Under the nose of a camera drone, a removable cover houses the video board and completes the bearings in which the camera tilts. Use x from the midline, y forward from the craft's centre and z up from the ground, in mm.

- It closes against a flat shell underside at z 13.5 and must stay above z 6.
- Camera axis: along x at y 60.5, z 17.6. Each trunnion carries a rubber ring, to be held in a 4.7 bore out to x ±11. The shell has the upper half of the bore and a pocket 7 long in y for the lower half.
- The camera body is 16 wide and needs free swing, from level to 60° down. It tilts in a bay of the shell, open below and in front, 17 wide, from y 52.1 forward and up to z 23.7.
- Two camera lugs at x ±4.5, 1.4 wide, must come to rest at level. Their undersides are then at z 16.8 and their ends at y 53.9.
- A flat cable 6.6 wide runs back between the lugs.
- Video board: 19 x 38, centred at y 22, 3.2 high with its parts, 0.7 W of heat.
- Shell bosses, 3.8 across, end at z 10.4 at (0, −3) and (±7.4, 48), for 1.7 mm screws.
- Yearly need: 100,000.

One ABS moulding does three jobs here: lid, lower bearing halves and tilt stop. It is a shallow tray with 1.2 mm walls, and its underside at z 8 leaves room for the board.

Two saddles rise from the tray to the camera's axis at z 17.6. Each has half of the 4.7 mm bore, so screwing the cover on closes the bearings and squeezes the rings. The gap between the saddles is about 17 mm, which clears the 16 mm camera.

Two posts behind the camera end at z 16.8 and catch the lugs at level. They stand 7.6 mm apart, so the 6.6 mm cable runs straight between them.

The board lies on two low ribs over eight slots, 10 x 1.5 mm, that let its heat out. Screw heads are sunk into the underside and bear on 1 mm of plastic under the bosses. Everything opens upward or downward, so the tool needs no slide. The seats of the two front screws stand less than 0.1 mm from the side walls, too narrow a gap for the mould's steel. So a web 4 mm wide, from the floor up to z 10.4, fills each gap. Beside it the steel is 0.8 mm thick; a 3 mm web would leave it only 0.4 mm.

CAD program (build123d, mm):

```python
"""Belly cover."""

from functools import cache
from math import cos, radians, sin, tan
from build123d import *

WALL = 1.2
RIB = 1.0
DRAFT = 1.0
FINE_DRAFT = 0.7
PLAY = 0.2
BLEND = 0.4
CLEAR = 1.9
HEAD_ROOM = 3.6
NOSE = 69
BOTTOM = 13.5  # underside of the lower shell
CAMERA_Y = 60.5
CAMERA_Z = 17.6
TILT = 60
BAY_HALF = 8.3
BAY_TOP = 23.7
SEAT_D, SEAT_END, SADDLE_W = 4.7, 11, 6.6
LUG_X, LUG_W, LUG_T = 4.5, 1.4, 1.6
LUG_L = (BAY_TOP - CAMERA_Z - LUG_T / 2 * cos(radians(TILT))) / sin(radians(TILT))
BELLY_HALF, BELLY_BOTTOM, BELLY_BACK, BELLY_FRONT = 11.8, 8, -8, 63.5
BELLY_SCREWS = [(0, -3), (7.4, 48), (-7.4, 48)]
BELLY_SCREW_Z = 9.4
WIFI_L = 38
WIFI_Y = 22
WIFI_Z = 9.8
UP = (Align.CENTER, Align.CENTER, Align.MIN)
CUT = Mode.SUBTRACT


def pad(sketch, start, end, draft=DRAFT, mode=Mode.ADD, blend=0):
    with BuildPart() as feature:
        extrude(sketch, amount=abs(end - start), dir=(0, 0, 1), taper=draft)
        if blend:
            fillet(feature.edges().group_by(Axis.Z)[-1], blend)
        if end < start:
            mirror(about=Plane.XY, mode=Mode.REPLACE)
    add(feature.part.moved(Pos(0, 0, start)), mode=mode)


def peg(d, start, end, draft=FINE_DRAFT, mode=Mode.ADD):
    height = abs(end - start)
    radii = (d / 2, d / 2 - height * tan(radians(draft)))[::1 if end > start else -1]
    with Locations((0, 0, min(start, end))):
        if draft:
            Cone(*radii, height, align=UP, mode=mode)
        else:
            Cylinder(d / 2, height, align=UP, mode=mode)


def oblong(x0, x1, y0, y1, r=0):
    with BuildSketch() as outline:
        with Locations(((x0 + x1) / 2, (y0 + y1) / 2)):
            if r:
                RectangleRounded(abs(x1 - x0), abs(y1 - y0), r)
            else:
                Rectangle(abs(x1 - x0), abs(y1 - y0))
    return outline.sketch


def trunnion_seat():
    with BuildPart() as seat:
        with Locations((0, CAMERA_Y, CAMERA_Z)):
            Cylinder(SEAT_D / 2, 2 * SEAT_END + PLAY, rotation=(0, 90, 0))
    return seat.part


def camera_gap():
    """Between the belly cover's two saddles."""
    with BuildPart() as gap:
        pad(oblong(-BAY_HALF - 0.3, BAY_HALF + 0.3, CAMERA_Y - SADDLE_W / 2 - 1.2, NOSE), CAMERA_Z + 1, BELLY_BOTTOM - 1, FINE_DRAFT)
    return gap.part


@cache
def make_belly_cover():
    with BuildPart() as cover:
        pad(oblong(-BELLY_HALF, BELLY_HALF, BELLY_BACK, BELLY_FRONT + 4, 3), BOTTOM, BELLY_BOTTOM, 4)
        chamfer(cover.edges().group_by(Axis.Z)[0], 0.6)
        split(bisect_by=Plane((0, BELLY_FRONT, BOTTOM), z_dir=(0, 1, -0.05)), keep=Keep.BOTTOM)
        split(bisect_by=Plane((0, BELLY_FRONT, 11.5), z_dir=(0, 1, -1.4)), keep=Keep.BOTTOM)
        pad(oblong(WALL - BELLY_HALF, BELLY_HALF - WALL, BELLY_BACK + WALL, CAMERA_Y - SADDLE_W / 2 - 0.3, 1.5), BOTTOM, BELLY_BOTTOM + WALL, 4, CUT, BLEND)
        pad(oblong(-SEAT_END, SEAT_END, CAMERA_Y - SADDLE_W / 2, BELLY_FRONT), BOTTOM, CAMERA_Z)
        add(trunnion_seat(), mode=CUT)
        add(camera_gap(), mode=CUT)
        for x in (LUG_X, -LUG_X):  # level stops
            pad(oblong(x - LUG_W / 2, x + LUG_W / 2, CAMERA_Y - LUG_L - 0.9, CAMERA_Y - LUG_L + 0.9), BELLY_BOTTOM + WALL, CAMERA_Z - LUG_T / 2, FINE_DRAFT)
        for x, y in BELLY_SCREWS[1:]:  # webs fill the narrow gaps between the front screws' seats and the side walls
            pad(oblong(x, 1.5 * x, y - 2, y + 2), BELLY_BOTTOM + 0.7, BELLY_SCREW_Z + RIB, FINE_DRAFT)
        with Locations(*BELLY_SCREWS):
            peg(HEAD_ROOM + 2.2, BELLY_BOTTOM + 0.7, BELLY_SCREW_Z + RIB, 0)
            peg(HEAD_ROOM, BELLY_BOTTOM, BELLY_SCREW_Z, 0, CUT)
            peg(CLEAR, BELLY_SCREW_Z, BELLY_SCREW_Z + RIB, 0, CUT)
        for side in (1, -1):
            pad(oblong(side * 6.5, side * 8.5, WIFI_Y - WIFI_L / 2, WIFI_Y + WIFI_L / 2), BELLY_BOTTOM + WALL, WIFI_Z, 0)
        with BuildSketch(Plane.XY.offset(BELLY_BOTTOM)):
            with Locations((0, WIFI_Y)):
                with GridLocations(0, 4, 1, 8):
                    SlotOverall(10, 1.5)
        extrude(amount=WALL, mode=CUT)
    return cover.part


result = make_belly_cover()
```
